A servo motor's encoder sits on its rear shield and needs a sealed housing that also carries the feedback connector. The datum is the shield's rear face, on the motor's axis.

Requirements:
- Locate on a spigot 69.92 mm in diameter and 4.5 mm long, which carries an O-ring.
- Fix to three M3 threads at radius 43 mm, at 30°, 150° and 270°.
- Clear the encoder and its wiring: radius 28 mm, to 38.5 mm behind the face.
- Carry a connector with a 38.1 mm square flange and four M3 screws on a 29.4 mm square. Its seat is 50 mm above the axis, centred 22.6 mm behind the face. Its back, 26 mm across, and solder cups reach 10 mm below the seat.
- End within 50 mm of the face.
- Withstand IP65 and the pull of a cable.
- 12,000 a year.

A round can with a square connector block on top is one piece if it is die-cast, here in A380. The connector's well opens upward, across the die's pull, so one slide forms it. The well leaves material at its corners for M3 threads 6 mm deep.

The barrel tapers to 70.2 mm at the rear and its room starts at 66.5 mm, so the walls stay between 2.6 and 3 mm. The end is 3 mm thick, with raised panels of 0.4 mm, and the whole is 42.5 mm long. The room's floor lies 39.1 mm deep, just behind the wiring.

Besides the screw holes, only the fitted faces are machined: the foot, the connector seat and a 70 mm bore. The bore is 4.9 mm deep, so the foot seats before the spigot bottoms. A 77 mm ring thickens the wall round it. The 3 mm foot is 95.5 mm across to take the screw heads. A pocket keeps the block's front wall thin. Twenty-one ribs run along the barrel.

CAD program (CadQuery, mm):

```python
"""Encoder cover."""

from math import radians, tan
import cadquery as cq

SQUARE = 130
COVER_L = 42.5
STOCK, DRAFT, CORE_DRAFT, LEAD_IN = 0.6, 1, 2, 0.5
PITCH = {2: 0.4, 2.5: 0.45, 3: 0.5, 4: 0.7, 5: 0.8, 6: 1}
CLEAR = {2: 2.2, 2.5: 2.9, 3: 3.4, 4: 4.5, 6: 6.6}
POCKET_WALL = 2.5
COVER_POCKET = (35, 9, 3.5)
FOOT_D, FOOT_T, COVER_RING_D, COVER_RING_H, BARREL_D = 95.5, 3, 77, 7, 70.2
COVER_SCREW_R = 43
COVER_SCREW_ANGLE = 30
COVER_RIBS, COVER_RIB_PITCH, COVER_RIB_D = 21, 360 / 27, 4.6
BOSS_W, BOSS_TOP, FEEDBACK_AT = 40, 50, 22.6
FOOT_BLEND_R, BOSS_EDGE_R = 1.5, 1
PANEL_D, PANEL_FLATS, PANEL_H, PANEL_SPLIT, PANEL_GAP = 63, 60, 0.4, 13, 1.5
COVER_SEAT_D = 70
COVER_SPIGOT_L = 4.5
COVER_ROOM_D = 66.5
COVER_END_T = 3
WELL_W, WELL_BOSS_R = 32, 3.4
SHELL_HOLES = 29.4
SHELL_THREAD = 6


def lean(height, angle):
    return abs(height) * tan(radians(angle))


def cone(d0, z0, d1, z1):
    """A cone along z, from z0 down to z1."""
    return cq.Solid.makeCone(d0 / 2, d1 / 2, z0 - z1, cq.Vector(0, 0, z0), cq.Vector(0, 0, -1))


def boss(d, root, tip, angle=DRAFT):
    """A drafted boss or cored hole, d across at its root."""
    return cone(d, root, d - 2 * lean(tip - root, angle), tip)


def tap_drill_depth(size, depth):
    return depth + 1.6 * PITCH[size]


def well_outline(width=WELL_W):
    """The hollow under a receptacle, which leaves a boss for each of its screws"""
    side = 10 + 2 * WELL_BOSS_R
    return (
        cq.Sketch()
        .rect(width, width)
        .rarray(SHELL_HOLES + 10, SHELL_HOLES + 10, 2, 2)
        .rect(side, side, mode="s")
        .reset()
        .vertices("not(<X or >X or <Y or >Y)")
        .fillet(WELL_BOSS_R - 1)
        .reset()
        .vertices("<X or >X or <Y or >Y")
        .fillet(1.2)
        .reset()
    )


def cover_well():
    """What the die's slide hollows out under the feedback receptacle"""
    return (
        cq.Workplane("XZ", origin=(0, BOSS_TOP + 2, -FEEDBACK_AT))
        .placeSketch(well_outline(WELL_W - 1))
        .extrude(26, taper=CORE_DRAFT)
    )


def cover_boss(end, slope):
    """The block under the feedback receptacle, with its upright edges rounded."""
    length = BOSS_TOP + STOCK / 2 + slope
    return (
        cq.Workplane("XY", origin=(0, length / 2, STOCK))
        .rect(BOSS_W + 2 * slope, length)
        .extrude(end - STOCK, taper=DRAFT)
        .faces("<Z")
        .edges("|Y")
        .fillet(BOSS_EDGE_R)
    )


def encoder_cover_casting():
    end = PANEL_H - COVER_L
    slope = lean(end - STOCK, DRAFT)

    body = (
        cq.Workplane(obj=boss(FOOT_D, STOCK, -FOOT_T))
        .edges("<Z")
        .fillet(1)
        .union(cq.Workplane(obj=boss(COVER_RING_D, 0, -COVER_RING_H)))
        .edges("%CIRCLE")
        .filter(lambda e: abs(e.Center().z + FOOT_T) < 1e-3 and e.radius() < COVER_RING_D / 2)
        .fillet(FOOT_BLEND_R)
        .edges("<Z")
        .fillet(0.8)
    )
    barrel = cq.Workplane(obj=boss(BARREL_D + 2 * slope, STOCK, end))
    rib = boss(COVER_RIB_D, 1 - COVER_RING_H, end)
    ribs = (
        cq.Workplane("XY")
        .polarArray(
            BARREL_D / 2,
            -90 - COVER_RIB_PITCH * (COVER_RIBS // 2),
            COVER_RIB_PITCH,
            COVER_RIBS,
            fill=False,
        )
        .eachpoint(lambda loc: rib.moved(loc), True)
    )
    panel_outline = (
        cq.Sketch()
        .circle(PANEL_D / 2)
        .rect(PANEL_FLATS, PANEL_FLATS, mode="i")
        .push([(0, PANEL_SPLIT)])
        .rect(PANEL_D, PANEL_GAP, mode="s")
        .reset()
        .vertices()
        .fillet(1.2)
        .reset()
    )
    panels = cq.Workplane("XY", origin=(0, 0, end)).placeSketch(panel_outline).extrude(-PANEL_H)

    room = (
        cq.Workplane(obj=boss(COVER_ROOM_D, STOCK, end + COVER_END_T, 1.5))
        .edges("<Z")
        .fillet(1.5)
    )
    seat = cq.Workplane(obj=boss(COVER_SEAT_D - STOCK, STOCK, -COVER_SPIGOT_L, CORE_DRAFT))
    # keeps the boss's front wall thin
    pocket = (
        cq.Workplane("XY", origin=(0, BOSS_TOP - POCKET_WALL - COVER_POCKET[1] / 2, STOCK))
        .placeSketch(cq.Sketch().rect(*COVER_POCKET[:2]).vertices().fillet(2).reset())
        .extrude(-COVER_POCKET[2] - STOCK, taper=CORE_DRAFT)
        .faces("<Z")
        .edges()
        .fillet(0.8)
    )
    return (
        body.union(barrel)
        .union(ribs)
        .union(cover_boss(end, slope))
        .union(panels)
        .cut(room)
        .cut(seat)
        .cut(cover_well())
        .cut(pocket)
    )


COVER_SEAT_DEPTH = COVER_SPIGOT_L + 0.4

top = cq.Workplane("ZX", origin=(0, BOSS_TOP, -FEEDBACK_AT))

result = (
    encoder_cover_casting()
    .cut(cq.Workplane("XY").circle(SQUARE).extrude(1))
    .cut(cq.Workplane("XY").circle(COVER_SEAT_D / 2).extrude(-COVER_SEAT_DEPTH))
    .cut(cq.Workplane(obj=cone(COVER_SEAT_D + 2 * LEAD_IN, 0, COVER_SEAT_D, -LEAD_IN)))
    .cut(top.box(2 * BOSS_W, 2 * BOSS_W, 3, centered=(True, True, False), combine=False))
    .copyWorkplane(cq.Workplane("XY"))
    .polarArray(COVER_SCREW_R, COVER_SCREW_ANGLE, 360, 3)
    .hole(CLEAR[3])
    .copyWorkplane(top)
    .rarray(SHELL_HOLES, SHELL_HOLES, 2, 2)
    .cboreHole(3 - PITCH[3], 3, SHELL_THREAD, tap_drill_depth(3, SHELL_THREAD))
)
```
